A mower's electric clutch needs a driven iron disc that leads the coil's flux to an armature and grips it by friction. Depths are below the friction face.

- Drive: a hub with 12 splines, 6.55 mm wide, 42.1 mm over tips and 39 mm at roots; the hub's collar supports the disc at 3.8 mm.
- Armature: bore 58 mm, two rings of 4 mm slots at radii 54.5 and 42 mm. The flux, 1.35 mWb, must cross between the two parts six times.
- Fixed housing: 140 mm bore, plain from 10.4 mm down; flux enters from it over a 0.5 mm radial gap.
- Fixed coil: 127 mm across, its top at 4.9 mm; the 73 mm pole inside it reaches 4.3 mm; resin fills the housing from 20.8 mm down.
- Carries 80 N m with 6 kN of clamping, at 3,600 rpm, and slips at each start.
- Quantity: 30,000 a year.

Flux has to come in from the side and leave through the face, so the rotor is a cup, drawn from 4 mm DC01 sheet. Face, rim and bore are turned, and the spline grooves are broached.

The skirt is 139 mm outside, for the 0.5 mm gap, and 19.5 mm long overall. That overlaps the housing's plain bore by 9 mm and stops 1.3 mm above the resin.

Three rows of slots at radii 60.5, 48.5 and 35 mm alternate with the armature's two, which makes six crossings. The slots are 4 mm wide, one sheet thickness, so that they can be punched.

Three bridges of 7 mm hold each row together. At the inner row 80 N m puts at most 762 N on each, or 29 MPa in shear over 7 × 3.8 mm. Narrower bridges would leak less flux but carry more stress.

The spline grooves are 42 mm across, 0.1 mm tight on the hub.

The model, in CadQuery:

```python
"""Rotor."""

import math
import cadquery as cq

PLATE = 4
SKIM = 0.2  # stock on pressed faces that are turned
SLOT_W, BRIDGE = 4, 7
ROW_SLOTS = 3
ROTOR_D, ROTOR_H, ROTOR_BEND, ROTOR_SEAT = 139, 19.5, 2, 42
SPLINES, SPLINE_W, SPLINE_ROOT, SPLINE_PLAY = 12, 6.5, ROTOR_SEAT - 3, 0.2  # tight on tips and flanks, free at the roots: 60 MPa at 80 N m
ROTOR_ROWS = ((60.5, 0), (48.5, 60), (35, 0))  # staggered to the armature's: six poles of about 700 mm2


def rotor_form():
    """The formed sheet, with stock on its outer faces."""
    r = ROTOR_D / 2 + SKIM
    bend = ROTOR_BEND + PLATE
    return (
        cq.Workplane("XZ")
        .moveTo(0, SKIM)
        .lineTo(r - bend, SKIM)
        .tangentArcPoint((bend, -bend))
        .lineTo(r, -ROTOR_H)
        .lineTo(r - PLATE, -ROTOR_H)
        .lineTo(r - PLATE, SKIM - bend)
        .tangentArcPoint((-ROTOR_BEND, ROTOR_BEND))
        .lineTo(0, SKIM - PLATE)
        .close()
        .revolve(360, (0, 0, 0), (0, 1, 0))
    )


def polar(r, angle):
    a = math.radians(angle)
    return r * math.cos(a), r * math.sin(a)


def flux_slots(rows, depth):
    """Rows of curved slots, parted by narrow bridges."""
    slots = cq.Workplane("XY")
    for r, first in rows:
        gap = math.degrees((BRIDGE + SLOT_W) / r)
        inner, outer = r - SLOT_W / 2, r + SLOT_W / 2
        for i in range(ROW_SLOTS):
            start = first + gap / 2 + i * 360 / ROW_SLOTS
            end = start + 360 / ROW_SLOTS - gap
            middle = (start + end) / 2
            slots = (
                slots.moveTo(*polar(outer, start))
                .threePointArc(polar(outer, middle), polar(outer, end))
                .tangentArcPoint(polar(inner, end), relative=False)
                .threePointArc(polar(inner, middle), polar(inner, start))
                .tangentArcPoint(polar(outer, start), relative=False)
                .close()
            )
    return slots.extrude(depth, both=True)


def spline(tip, root, width, depth):
    teeth = (
        cq.Workplane("XY")
        .polarArray(root / 2, 0, 360, SPLINES)
        .rect(tip - root + 1, width)
        .extrude(depth, both=True)
    )
    core = cq.Workplane("XY").circle(root / 2).extrude(depth, both=True)
    tips = cq.Workplane("XY").circle(tip / 2).extrude(depth, both=True)
    return core.union(teeth).intersect(tips)


def rotor_hole(depth):
    return spline(ROTOR_SEAT, SPLINE_ROOT + SPLINE_PLAY, SPLINE_W, depth)


rotor = (
    rotor_form()
    .intersect(cq.Workplane("XY").circle(ROTOR_D / 2).extrude(-ROTOR_H))
    .cut(rotor_hole(PLATE + 1))
    .cut(flux_slots(ROTOR_ROWS, PLATE + 1))
)

result = rotor
```
